A servo's pushrod moves a foam aileron through this lever. Each aircraft has two, so 10,000 are needed a year.

Datum: the hinge axis; mm aft, and down.

- The rod's clevis has a 1.2 mm pin in a fork 1.5 mm wide. The pin must sit exactly under the hinge axis, 15.9 down, and turn freely with little play.
- The foam has room for a flat seat 2.4 below the axis, from 5 to 26 aft. From there to the button it is 8.2 thick, and its skin should see no more than 0.2 MPa.
- A retaining button 1.2 thick lies on the upper face. Its slot is 5.1 x 1.3, centred 14.5 aft, with its length fore and aft.
- The rod pulls or pushes with 2.3 N in a dive and 8.3 N if the servo stalls.

The pin has to lie under the hinge axis, but the seat begins 7 mm behind it, so the blade leans forward from its flange to the eye. In that place equal rod strokes give nearly equal angles up and down.

Foam pressure sets the flange. A stalled servo puts 8.3 N x 13.5 mm = 112 Nmm on it. At 18 x 12 mm its modulus is 648 mm³, so the foam's edge sees 0.17 MPa. A tang 5 x 1.2 mm passes through the foam and ends flush with the button, which is glued on.

The blade is 1.2 mm thick at the eye, to turn freely in the 1.5 mm fork, and grows to 2.6 mm at the flange. The hole is 1.25 mm, 0.05 mm over the pin.

Nylon wears well against the pin and is tough in thin sections. The horn is injection moulded, parted in the middle of the blade, with the eye formed in the direction of draw.

The part in CadQuery (millimetres):

```python
"""Horn. X runs aft from the hinge axis; Z runs down from the foam's seat, which lies 2.4 below that axis."""

import cadquery as cq

DRAFT = 1
WALL = 1.3
COVER_T = 1.2
CLEVIS_PIN = 1.2
LINK_PLAY = 0.05  # of the clevis pin in the horn
HORN_H = 13.5
HORN_T = 1.2
HORN_FLANGE = (7, 25, 12)
TANG = (12, 17)
HORN_ROOT_T, HORN_ROOT_H = 2.6, 10
AILERON_SEATS = (-2.4, 5.8)  # heights of the horn's flange and of its button
AILERON_TANG = abs(AILERON_SEATS[0] - AILERON_SEATS[1]) + COVER_T  # ends flush with its button


def paired(half):
    """A symmetric outline from its points on one side."""
    return half + [(-x, y) for x, y in reversed(half)]


tang = AILERON_TANG

x0, x1, width = HORN_FLANGE
flank = [(HORN_T / 2, -tang - 1), (HORN_T / 2, 0.5), (HORN_ROOT_T / 2, 0.5), (HORN_T / 2, HORN_ROOT_H), (HORN_T / 2, 2 * HORN_H)]

horn = (
    cq.Workplane("XZ")
    .polyline([(x0 + 1, 0), (TANG[0], 0), (TANG[0], -tang), (TANG[1], -tang), (TANG[1], 0), (x1 - 1, 0),
               (x1 - 1, 1), (1.2, HORN_H + 1.6), (-1.6, HORN_H - 1.2), (x0 + 1, 1)])
    .close()
    .extrude(HORN_ROOT_T, both=True)
)
eye = cq.Workplane("XZ").center(0, HORN_H).circle(2.2).extrude(HORN_ROOT_T, both=True)
pin = cq.Workplane("XZ").center(0, HORN_H).circle((CLEVIS_PIN + LINK_PLAY) / 2).extrude(2 * HORN_ROOT_T, both=True)
horn = horn.union(eye).cut(pin)

# The blade thickens toward the flange, which spreads the rod's force over the foam
blade = cq.Workplane("YZ", origin=(-5, 0, 0)).polyline(paired(flank)).close().extrude(x1 + 5)
horn = horn.intersect(blade)

flange = (
    cq.Workplane("XZ")
    .moveTo(x0, 0)
    .rect(x1 - x0, WALL, centered=False)
    .extrude(width / 2, taper=0.7 * DRAFT)
    .mirror("XZ", union=True)
)

result = horn.union(flange)
```
